- Lower half of a box on the back of a rehabilitation glove; it holds the air distributor.
- Datum: middle of the front edge, on the cloth. X forward, Z up.
- The cloth is flat, within 3°, over about 45 mm at X 0 and 28 mm at X -24, where it ends.
- The distributor is a U: a bar from X -3.3 to -11.3, and two legs, beyond Y ±21.5, back to X -27.7. It reaches Y ±29, and its underside lies at Z 1.5.
- Its 5.6 mm stubs leave at Z 6.5: in front at Y ±8.5 and ±25.5, behind at Y ±25.5. Their 6.8 mm flanges start 0.2 mm outside X 0 and X -31.
- A cover, 62 x 31 mm, meets it at Z 6.5. Its rear edge is cut back by 7 mm in the middle, over 34 mm at X -31 and 18 mm at X -24. The cover's boss for a 2.2 mm screw ends at Z 4, at (-17, 0), over a 5 mm eye in the cloth.
- A 30 N tug on the hose pulls the distributor backward.
- 20,000 a year.

The tug decides how the distributor is held. Half-round notches, 6 mm across, lie open at the rim, so it drops in with its stubs. The flanges then stand outside the walls, and a backward pull brings the four front ones against the front wall. No glue or clip is needed.

The base is an ABS moulding with 1.5 mm walls and 1° of draft, parted at the rim, where the notches open without slides. Its flat floor is bonded to the cloth where this is flat; the sides overhang, by about 8.5 mm each at the front edge and more behind.

The screw comes from below. Its 4.2 mm head sits in a 4.6 mm well, 2.4 mm deep, so the 1.8 mm high head stays clear of the hand. The boss round it ends at Z 4, against the cover's.

Between the distributor's legs the rear edge is cut back by 7 mm, to the end of the cloth. The corners with the rear ports overhang it.

The model, in CadQuery:

```python
"""Manifold base."""

import math
import cadquery as cq

DRAFT = 0.75
BOX_W, BOX_L, BOX_H, BOX_R, BOX_WALL = 62, 31, 13, 2.5, 1.5
NOTCH_W, NOTCH_TOP, NOTCH_DEEP = 34, 18, 7
PORT_PITCH = 17
PORT_Z = BOX_H / 2
STUB_D = 5.6
PORT_PLAY = 0.2
FRONT_PORTS = {digit: (1.5 - k) * PORT_PITCH for k, digit in enumerate(("index", "middle", "ring", "little"))}
REAR_PORT = 1.5 * PORT_PITCH
BOX_SCREWS, BOX_SEAT, BOX_BOSS_Z = [(-17, 0)], 2.4, 4
SMALL_SCREW = (2.2, 6.5, 4.2, 1.8)
SMALL_CLEAR = 2.6


def post(d, z_tip, z_root):
    """A round boss, d across at its tip, that widens toward its root by the draft."""
    height = z_tip - z_root
    root_radius = d / 2 + height * math.tan(math.radians(DRAFT))
    return (
        cq.Workplane("XY", origin=(0, 0, z_root))
        .pushPoints(BOX_SCREWS)
        .circle(root_radius)
        .extrude(height, taper=DRAFT)
    )


def box_plan(inset):
    half = [(0, BOX_W / 2), (-BOX_L, BOX_W / 2), (-BOX_L, NOTCH_W / 2), (NOTCH_DEEP - BOX_L, NOTCH_TOP / 2)]
    corners = half + [(x, -y) for x, y in half[::-1]]
    plan = cq.Wire.makePolygon([cq.Vector(x, y, PORT_Z) for x, y in corners], close=True)
    plan = plan.fillet2D(BOX_R, [v for v in plan.Vertices() if abs(v.Y) > BOX_W / 2 - 0.1])
    plan = plan.fillet2D(5, [v for v in plan.Vertices() if abs(v.Y) < NOTCH_W / 2 + 0.1])
    return plan.offset2D(-inset)[0] if inset else plan


def box_half(inset=0):
    return (
        cq.Workplane("XY", origin=(0, 0, PORT_Z))
        .add(box_plan(inset))
        .toPending()
        .extrude(-(BOX_H / 2 - inset), taper=1)
    )


def port_notches(x, ports):
    return (
        cq.Workplane("YZ", origin=(x, 0, 0))
        .pushPoints([(y, PORT_Z) for y in ports])
        .circle(STUB_D / 2 + PORT_PLAY)
        .extrude(BOX_WALL + 1.5)
    )


boss, well = post(SMALL_SCREW[2] + 3.2, BOX_BOSS_Z, 1), post(SMALL_SCREW[2] + 0.4, BOX_SEAT, 0)
screw_holes = cq.Workplane("XY").pushPoints(BOX_SCREWS).circle(SMALL_CLEAR / 2).extrude(BOX_H / 2, both=True)

result = (
    box_half()
    .cut(box_half(BOX_WALL))
    .cut(port_notches(-BOX_WALL - 0.5, FRONT_PORTS.values()))
    .cut(port_notches(-BOX_L - 1, (REAR_PORT, -REAR_PORT)))
    .union(boss)
    .cut(well)
    .cut(screw_holes)
)
```
